- Protects four power wires where they enter a motor's aluminium body, and takes a 30 N tug on them, so that it can't reach their joints inside.
- Datum: the body's flat z = 0, window centre; x along the shaft, inside is negative z.
- Window: 9.6 mm square, corners R2, through a wall 3.0 mm thick at its middle.
- Wires: 1.8 mm thick, on a 5 mm square. A ring terminal 5.7 mm across has to pass too.
- Above: a gasket with a 9.8 x 13.6 mm opening (long side across the shaft), then a rubber grommet whose underside is at z = 1.8, backed by a screwed cover.
- Inside: winding resin from x = 3, starting 3.05 mm below the flat; a bracket's rim behind x = -5.2.
- Up to 85 °C.
- 20,000 a year.

A tug has to end in something solid. The wires are cable-tied to a finger that hangs from the bush into the motor. The tie sits under a shoulder where the finger narrows from 5.6 to 3 mm. A pull lifts the bush against the grommet, and the cover stops it.

The bush is moulded in PBT-GF30 V0. Its spigot is 9.4 mm square and 2.9 mm deep, so it lines the window but stops above the winding resin. The last 0.1 to 0.5 mm of the window's wall stays bare; the bush's 1 mm wall and the tie hold the wires off that edge. The passage is 7.4 mm square, enough for the wires' 6.8 mm and for the terminal. A flange 13.2 mm long and 1.8 mm high rests on the body at both sides of the window, inside the gasket, and supports the grommet.

The finger is 1.5 mm thick and hangs at the rear, away from the resin. It runs on up the passage's wall as a rib 3 mm wide, in the 3.2 mm between the wires, and the terminal still has 6.9 mm to pass. Only the shoulders beside it are 1 mm thick, flush with the passage's wall, so that the wires cross no ledge. Draft leaves the finger's narrow part 2.95 x 1.45 mm at the shoulder. With the wires 2.55 mm off its middle, 30 N can load it there with up to 30 x 2.55 / 1.03 = 74 MPa. At 85 °C the plastic bears only about 100 MPa in bending. A finger 1 mm thick would be too weak for the tug: it would be loaded with up to 30 x 2.3 / 0.44 = 157 MPa, which is near what the plastic bears when cold. The tug has to be tested warm all the same.

The part in build123d (millimetres):

```python
"""Lead bush. It keeps the power wires off the window's edges. Its flange lies on the body at z = 0, under the grommet, so that the cover takes a pull on the lead."""

from build123d import *

DRAFT = 1  # degrees; the passage and the finger have half of it
WINDOW, WINDOW_R = 9.6, 2  # for the power lead's bush
COVER_H = 7
COVER_TOP = 1.8
POWER_GROMMET = (11.2, 16.7, 3.4)
BUSH_PLAY, BUSH_WALL, BUSH_L, BUSH_DEPTH = 0.2, 1, 13.2, 2.9  # the bush lines the window
BUSH_H = COVER_H - COVER_TOP - POWER_GROMMET[2]
FINGER_W, FINGER_T, FINGER_SHOULDER, FINGER_L = 3, 1.5, 6, 9.3  # the wires are tied to its finger, under a shoulder

side, radius = WINDOW - BUSH_PLAY, WINDOW_R - BUSH_PLAY / 2
with BuildPart() as bush:
    with BuildSketch():
        RectangleRounded(side, BUSH_L, radius)
    extrude(amount=BUSH_H)
    with BuildSketch():
        RectangleRounded(side, side, radius)
    extrude(amount=-BUSH_DEPTH)
    with BuildSketch(Plane.XY.offset(-BUSH_DEPTH)):
        RectangleRounded(side - 2 * BUSH_WALL, side - 2 * BUSH_WALL, radius - BUSH_WALL)
    extrude(amount=BUSH_DEPTH + BUSH_H, taper=-DRAFT / 2, mode=Mode.SUBTRACT)
    with BuildSketch(Plane.XY.offset(-BUSH_DEPTH)):  # the finger runs on up the passage's wall as a rib between the wires
        with Locations((FINGER_T - side / 2, 0)):
            Rectangle(FINGER_T - BUSH_WALL / 2, FINGER_W, align=(Align.MAX, Align.CENTER))
    extrude(amount=BUSH_DEPTH + BUSH_H, taper=DRAFT / 2)
    for thick, wide, depth in ((BUSH_WALL, side - 2 * radius, FINGER_SHOULDER), (FINGER_T, FINGER_W, FINGER_L)):
        with BuildSketch(Plane.XY.offset(-BUSH_DEPTH)):
            with Locations(((thick - side) / 2, 0)):
                Rectangle(thick, wide)
        extrude(amount=BUSH_DEPTH - depth, taper=DRAFT / 2)

result = bush.part
```
